We need a floor for the bearing housing that hangs inside a jib's column: 200 a year. It keeps the grease in and carries a fixed post that stands up through the housing.

Measure from the housing's axis. The housing's lower end has a 151 mm bore and four M4 threads on a 159 mm circle, at 0, 90, 180 and 270°. The post's foot ends level with the housing's lower end. It is 66 across with a 46 bore, and has four M5 threads on a 56 circle at the same angles. A mains cable comes up on the axis through an M16 x 1.5 gland, which is fixed in this part. The assembled housing is lowered through a 168 mm bore.

A brake on the post twists it with 30 N m. The place is dry and cannot be reached once the crane stands.

Everything here lies in one plane, so a flat laser-cut disc of S355 does the job, zinc plated. At 167 mm across it still passes the 168 bore.

The thickness is 6 mm. That gives the gland's thread four turns in the central hole, so no nut is needed inside the post. The brake's 30 N m reaches the plate through four M5 screws at 28 mm radius, 30 / (4 × 0.028) = 270 N each, which their clamping holds easily.

The M4 screws sit close to the rim: a closed 4.5 mm hole at 79.5 mm radius would leave a sliver of 1.75 mm. I run these four holes out through the edge as open slots instead. The screw heads still bear on both sides of each slot.

The part in OpenSCAD (millimetres):

```openscad
// Housing floor. Shuts the grease in, and carries the brake post and the mains cable's gland.

$fn = 96;

THIN_PLATE = 6;
CLEAR_4 = 4.5;
CLEAR_5 = 5.5;
GLAND = 16;
FLOOR_D = 167;
FLOOR_SCREW_R = 79.5;
STEM_SCREW_R = 28;

module slot(length, d) {
    hull()
        for (x = [-length / 2, length / 2])
            translate([x, 0]) circle(d = d);
}

linear_extrude(height = THIN_PLATE)
    difference() {
        circle(d = FLOOR_D, $fn = 360);
        circle(d = GLAND);
        for (a = [0 : 90 : 270])
            rotate(a) {
                translate([STEM_SCREW_R, 0]) circle(d = CLEAR_5);
                translate([FLOOR_SCREW_R + 5, 0]) slot(10, CLEAR_4);
            }
    }
```
